This is one of two equal heating elements, wired in series on 24 V. Together they must give at least 2 kW and draw at most 110 A. Air flows along z between the legs, so block little of it.

Origin: heater centre, at the element's mid-height. Ceramic pockets hold its loops, six per side, 9.3 mm apart, 3.1 in radius and 11.6 tall, with floors at y = ±37. The first is at x = -25.6 on the +y side and x = -20.9 on the -y side. They press inward with up to 48 N, shared by both elements, and yield as the element grows.

The ends are clamped on M6 bolts along x, at y = -15 on the left and y = 15 on the right, against faces at x = ±40.5. The bolts are already in place, with a 2.1 mm gap under their 14.2 mm flanges, when the element arrives moving along +z. On the way it passes two more heads, at y = 15 left and y = -15 right, reaching in to x = ±32.4. Expect 900 °C. We need 20,000 a year.

Each element must have 0.109 to 0.144 ohm. The pockets set twelve loops at 4.65 mm leg pitch, which gives 947 mm between the bolts. FeCrAl strip 0Cr23Al5, 11 x 0.9 mm, then has 1.35 x 0.947 / 9.9 = 0.129 ohm and stands the heat.

The strip stands on edge, so it covers only 0.9 of every 4.65 mm. It is folded cold; the loops' inside radius is 1.9 mm, twice the thickness. An 11 mm width leaves 0.6 mm of play in the pockets.

Each tail leaves its last loop straight, slants outward at 37° to the legs and ends flat along the wall. The slant passes the other bolt's head with about 0.4 mm to spare.

Because the bolts are there first, the ends have 6.2 mm slots open at the top edge, with a flared lead-in. A 2.4 mm bridge remains below each bolt.

The model, in CadQuery:

```python
"""Upper ribbon."""

from math import cos, radians, sin, tan
import cadquery as cq

OPENING_X = 85
STUD_Y = 15
WASHER_T = 1
MICA_T = 1
RIBBON_W, RIBBON_T = 11, 0.9
LEG_PITCH, LOOPS = 4.65, 12
LOOP_Y = 37  # outside of the loops, inside their pockets
TAIL_X = LOOPS * LEG_PITCH / 2
END_X = OPENING_X / 2 - MICA_T - WASHER_T - RIBBON_T / 2
KNEE_Y, KNEE_ANGLE, KNEE_R, END_Y = 14.5, 37, 3, 26
SLOT_W, SLOT_LEAD = 6.2, 0.8


def ribbon_path(hand):
    """Middle line of a ribbon, from its left end to its right; hand 1 is the upper ribbon, -1 the lower."""
    leg_y = LOOP_Y - (LEG_PITCH + RIBBON_T) / 2
    outer_knee_y = KNEE_Y - (END_X - TAIL_X) / tan(radians(KNEE_ANGLE))
    # from a knee's corner to the ends of its arc
    t = KNEE_R * tan(radians(KNEE_ANGLE / 2))
    dx, dy = t * sin(radians(KNEE_ANGLE)), t * cos(radians(KNEE_ANGLE))

    path = (
        cq.Workplane("XY")
        .moveTo(-END_X, -hand * END_Y)
        .lineTo(-END_X, hand * (outer_knee_y - t))
        .tangentArcPoint((-END_X + dx, hand * (outer_knee_y + dy)), relative=False)
        .lineTo(-TAIL_X - dx, hand * (KNEE_Y - dy))
        .tangentArcPoint((-TAIL_X, hand * (KNEE_Y + t)), relative=False)
    )
    for i in range(LOOPS):
        x, way = i * LEG_PITCH - TAIL_X, hand * (-1) ** i
        path = path.lineTo(x, way * leg_y).threePointArc(
            (x + LEG_PITCH / 2, way * (leg_y + LEG_PITCH / 2)), (x + LEG_PITCH, way * leg_y)
        )
    return (
        path.lineTo(TAIL_X, -hand * (KNEE_Y + t))
        .tangentArcPoint((TAIL_X + dx, -hand * (KNEE_Y - dy)), relative=False)
        .lineTo(END_X - dx, -hand * (outer_knee_y + dy))
        .tangentArcPoint((END_X, -hand * (outer_knee_y - t)), relative=False)
        .lineTo(END_X, hand * END_Y)
        .wire()
    )


def slot_mouth():
    """Outline of a slot from its bolt's middle up through the ribbon's edge, with a lead-in."""
    half, edge = SLOT_W / 2, RIBBON_W / 2
    side = [(half, 0), (half, edge - SLOT_LEAD), (half + 2 * SLOT_LEAD, edge + SLOT_LEAD)]
    return side + [(-y, z) for y, z in reversed(side)]


hand = 1

ribbon = (
    cq.Workplane("XZ", origin=(-END_X, -hand * END_Y, 0))
    .rect(RIBBON_T, RIBBON_W)
    .sweep(ribbon_path(hand))
)
for side in (-1, 1):
    slot = (
        cq.Workplane("YZ", origin=(side * END_X, side * hand * STUD_Y, 0))
        .polyline(slot_mouth())
        .threePointArc((0, -SLOT_W / 2), (SLOT_W / 2, 0))
        .close()
        .extrude(RIBBON_T, both=True)
    )
    ribbon = ribbon.cut(slot)

result = ribbon
```
